- Needed: the rotating link between a servo motor's plain shaft and the first sun gear of a planetary gearbox, 1,500 a year.
- Positions run along the axis from the motor face.
- Motor shaft: 14 mm diameter, no key, ends at 30 mm. The motor's pilot fills the first 3 mm.
- Clamp collar: 16 mm bore, from 6 to 18 mm, slit on one side. Its screw pulls 5.6 kN. A 2 mm pin in it, 90° from the slit, points inward at 12 mm and ends 7.2 mm from the axis. It must keep the slack collar in place and in line.
- Ball bearing: 20 mm bore, from 25 to 37 mm, inner ring 25.9 mm across. It must locate the hub both ways.
- Sun gear: 8 u6 shank, 7 mm long, its shoulder at 38.5 mm. A fixed washer begins at 39 mm.
- Torque: 2.13 Nm steady, 3.2 Nm at an emergency stop, at 3,000 rpm.
- Fitters change motors on site, so the grip must release.
- Life is 10,000 hours, at up to 80 °C.

Friction alone has to carry 3.2 Nm, so the hub must close on the shaft and open again.

- **Grip:** two opposite slits, 1.2 mm wide and 15 mm long, free a wall only 0.98 mm thick under the collar. Counting just the screw's pull on two sides, at friction 0.1, it holds 2 x 0.1 x 5,600 x 0.007 = 7.8 Nm.
- **Bearing:** the slits stop 4 mm short of it, so it sits on an unslit ring. A 24 mm flange touches only the inner ring, and a circlip in a 19 mm groove holds the other side.
- **Collar:** a 2.2 mm hole takes the pin's tip, 90° from the slits, which lines them up with the collar's.
- **Bores:** the 14.01 mm bore ends 1 mm beyond the motor shaft. The 8 mm sun bore follows it, 7.5 mm long, so the shank cannot bottom.
- **Making:** turned from 42CrMo4. Both bores share one chucking, which sets the sun true to the motor shaft. The bearing seat is ground.

The part in build123d (millimetres):

```python
"""Input hub. Drawn from its motor-side end: z = 0 lies 6 mm from the motor face, and z runs towards the sun gear."""

from build123d import *

EDGE = 0.3  # usual chamfer
SLIP = 0.03
JOURNAL_GRIP = 0.005
RELIEF_W, RELIEF = 1, 0.4  # grinding relief at a shoulder: width, and what it takes off the diameter
IN_BEARING = IN_BORE, IN_OD, IN_W = 20, 42, 12  # 6004-2RS
IN_SHAFT_CLIP = dict(groove=19, t=1.2, back=2.6, lug=4, hole=2, gap=3.6)  # DIN 471 20 x 1.2
CLIP_PLAY = 0.1  # a groove is this much wider than its circlip
SUN1_SHANK_D = 8
ADAPTER_H = 22
MOTOR_BORE = 14.01
MOTOR_REACH = 31
COVER_SEAT = 15
HUB_Z, HUB_NOSE_D, HUB_FLANGE_D, HUB_FLANGE_T, HUB_SLIT_L = 6, 16, 24, 1.5, 15
COLLAR_W = 12
SLIT_W = 1.2
HUB_PIN_HOLE = 2.2
IN_BEARING_Z = ADAPTER_H + COVER_SEAT - IN_W
SUN1_Z = IN_BEARING_Z + IN_W + HUB_FLANGE_T
HUB_L, HUB_BORE_L = SUN1_Z - HUB_Z, MOTOR_REACH - HUB_Z
HUB_SHOULDER, HUB_GROOVE = HUB_L - HUB_FLANGE_T, IN_BEARING_Z - HUB_Z - IN_SHAFT_CLIP["t"] - CLIP_PLAY
UP = (Align.CENTER, Align.CENTER, Align.MIN)


def half_section(*corners):
    """Sketch of a turned piece. A corner is (diameter, z) or (diameter, z, chamfer)."""
    with BuildSketch(Plane.XZ) as sketch:
        with BuildLine():
            Polyline([(d / 2, z) for d, z, *_ in corners], close=True)
        make_face()
        for d, z, size in (corner for corner in corners if len(corner) == 3):
            chamfer(sketch.vertices().sort_by_distance((d / 2, z, 0))[0], size)
    return sketch.sketch


def groove(seat_d, z, clip):
    """Corners of a circlip's groove, from z upward."""
    top = z + clip["t"] + CLIP_PLAY
    return (seat_d, z), (clip["groove"], z), (clip["groove"], top), (seat_d, top)


def relief_under(seat_d, z):
    """Corners of the grinding relief under a shoulder at z."""
    return (seat_d, z - RELIEF_W), (seat_d - RELIEF, z - RELIEF_W), (seat_d - RELIEF, z)


seat, nose = IN_BORE + JOURNAL_GRIP, HUB_NOSE_D - SLIP
with BuildPart() as hub:
    revolve(half_section(
        (MOTOR_BORE, 0, EDGE), (nose, 0, EDGE), (nose, COLLAR_W), (seat, COLLAR_W, EDGE),
        *groove(seat, HUB_GROOVE, IN_SHAFT_CLIP), *relief_under(seat, HUB_SHOULDER),
        (HUB_FLANGE_D, HUB_SHOULDER), (HUB_FLANGE_D, HUB_L, EDGE),
        (SUN1_SHANK_D, HUB_L, EDGE), (SUN1_SHANK_D, HUB_BORE_L), (MOTOR_BORE, HUB_BORE_L)))
    Box(SLIT_W, HUB_FLANGE_D, HUB_SLIT_L, align=UP, mode=Mode.SUBTRACT)
    with Locations(Location((0, 0, COLLAR_W / 2), (0, -90, 0))):
        Cylinder(HUB_PIN_HOLE / 2, HUB_NOSE_D, align=UP, mode=Mode.SUBTRACT)

result = hub.part
```
